In a robot's greased spur gearbox, this wheel is used in two stages that follow each other. It meshes with a 17-tooth pinion at 42.5 mm centres in one, and with a 23-tooth motor gear at 45.5 mm in the other, both module 1 and 20 degrees. Each wheel is pressed on a shaft seat ground to 12.025 mm with a 4 x 4 x 8 mm key sunk 2.5 mm, in a 75 mm wide pocket, and successive stages start 13 mm apart. The heavier stage passes 31 N m at peak, in both directions, and play must stay small because it shows at the tool. Yearly need: 120.

Both centre distances give the same count: 2 x 42.5 - 17 = 68 teeth, and 2 x 45.5 - 23 = 68. One wheel therefore serves both stages.

It is a plain disc, 70 mm over the tips and 10 mm wide, which leaves 3 mm to the next stage. The tooth load is 31 / 0.034 = 910 N, or roughly 210 MPa at the root, so I take 16MnCr5 and case-harden it.

The key alone would be overloaded, with only about 4 mm of straight flank. The press fit carries the torque: 0.025 mm on 12 mm gives about 200 MPa of pressure and some 50 N m of grip at a friction of 0.12. The key is a backstop.

The blank is turned and broached, the teeth are hobbed with only 0.03 module of backlash, and the bore is ground after hardening so that it runs true.

The model, in build123d:

```python
"""Roll wheel."""

import math
from collections import namedtuple
from build123d import *

ADD = Mode.ADD
CUT = Mode.SUBTRACT
LEAD = 0.5  # lead-in chamfer of seats and shaft ends
HERE = Location()


def cos(angle):
    return math.cos(math.radians(angle))


def oblong(u0, u1, v0, v1, corner=0):
    return [(u0, v0, corner), (u1, v0, corner), (u1, v1, corner), (u0, v1, corner)]


def segments(points):
    """Lines (a, None, b) and arcs (a, middle, b) round points (u, v, corner). A corner above 0 is a radius, below 0 a chamfer."""
    spots, bends = [Vector(p[0], p[1]) for p in points], []
    for k, p in enumerate(points):
        here, size = spots[k], p[2] if len(p) > 2 else 0
        back, on = (spots[k - 1] - here).normalized(), (spots[(k + 1) % len(spots)] - here).normalized()
        half = math.acos(max(-1, min(1, back.dot(on)))) / 2
        reach = size / math.tan(half) if size > 0 else -size
        middle = here + (back + on).normalized() * (size / math.sin(half) - size) if size > 0 else None
        bends.append((here + back * reach, middle, here + on * reach))
    out = []
    for bend, following in zip(bends, bends[1:] + bends[:1]):
        out += [s for s in (bend, (bend[2], None, following[0])) if (s[2] - s[0]).length > 1e-6]
    return out


def sketch(points):
    return Face(Wire([Edge.make_three_point_arc(a, m, b) if m else Edge.make_line(a, b) for a, m, b in segments(points)]))


def across(axis, level):
    """The sketch plane at that level of an axis. Its coordinates are (y, z), (x, z) or (x, y)."""
    return {"X": Plane.YZ.offset(level), "Y": Plane.XZ.offset(-level), "Z": Plane.XY.offset(level)}[axis]


def prism(axis, points, start, end, mode=ADD, taper=0):
    """An outline extruded along an axis; with a taper it narrows from start to end."""
    way = Vector(*(float(axis == a) for a in "XYZ")) * math.copysign(1, end - start)
    face = across(axis, start) * sketch(points)
    face = face if face.normal_at().dot(way) > 0 else -face
    return extrude(face, abs(end - start), dir=way, taper=taper, mode=mode)


def block(x0, x1, y0, y1, z0, z1, mode=ADD):
    prism("Z", oblong(x0, x1, y0, y1), z0, z1, mode)


def turned(profile, places=(HERE,), mode=ADD):
    """A profile of (diameter, z, corner) revolved about the z axis of each place."""
    solid = Solid.revolve(Plane.XZ * sketch([(p[0] / 2, *p[1:]) for p in profile]), 360, Axis.Z)
    add([solid.moved(place) for place in ([places] if isinstance(places, Location) else places)], mode=mode)


BACKLASH = 0.06
STAGE_BACKLASH = 0.03
Gear = namedtuple("Gear", "module teeth backlash", defaults=[BACKLASH])


def tip(gear):
    return gear.module * (gear.teeth + 2)


def flank(module, teeth, radius, backlash):
    """Half the angle that a 20 degree involute tooth spans at that radius."""
    pressure = math.acos(min(1, module * teeth / 2 * cos(20) / radius))
    involute = lambda a: math.tan(a) - a
    return (math.pi / 2 - backlash) / teeth + involute(math.radians(20)) - involute(pressure)


def cut_teeth(gear, start, end):
    """Hobbed tooth gaps, with a tooth on the x axis."""
    m, pitch = gear.module, gear.module * gear.teeth / 2
    root, half = pitch - 1.25 * m, math.pi / gear.teeth
    radii = [pitch + m * k for k in (-0.85, -0.55, -0.25, 0.1, 0.5, 1.1)]
    side = [Vector(r * math.cos(a), r * math.sin(a), start) for r in radii for a in [half - flank(m, gear.teeth, r, gear.backlash)]]
    blend = Vector(root + 0.11 * m, side[0].Y - 0.17 * m, start)
    foot = Vector(root, max(side[0].Y - 0.45 * m, 0.05 * m), start)
    other = lambda p: Vector(p.X, -p.Y, p.Z)
    gap = [Edge.make_spline([other(p) for p in side[::-1]]), Edge.make_three_point_arc(other(side[0]), other(blend), other(foot)), Edge.make_line(other(foot), foot), Edge.make_three_point_arc(foot, blend, side[0]), Edge.make_spline(side),
           Edge.make_line(side[-1], other(side[-1]).rotate(Axis.Z, 360 / gear.teeth))]
    outline = Wire([edge.rotate(Axis.Z, (k + 0.5) * 360 / gear.teeth) for k in range(gear.teeth) for edge in gap])
    add(Solid.extrude(Face(Wire.make_circle(pitch + 3 * m, Plane.XY.offset(start)), [outline]), (0, 0, end - start)), mode=CUT)


Key = namedtuple("Key", "width height depth length")  # depth: in the shaft


def keyway_top(key, shaft):
    return shaft / 2 - key.depth + key.height + 0.2


def keyway(key, shaft, start, end):
    block(0, keyway_top(key, shaft), -key.width / 2, key.width / 2, start, end, CUT)


SMALL_KEY = Key(4, 4, 2.5, 8)


def gear_blank(gear, hole, width):
    return [(hole, 0, -LEAD), (tip(gear), 0, -0.3), (tip(gear), width, -0.3), (hole, width, -LEAD)]


J4_WHEEL = Gear(1, 68, STAGE_BACKLASH)
WHEEL_W = 10
WHEEL_BORE = 12
ROLL_WHEEL = gear_blank(J4_WHEEL, WHEEL_BORE, WHEEL_W)

with BuildPart() as gear:
    turned(ROLL_WHEEL)
    cut_teeth(J4_WHEEL, 0, WHEEL_W)
    keyway(SMALL_KEY, WHEEL_BORE, 0, WHEEL_W)

result = gear.part
```
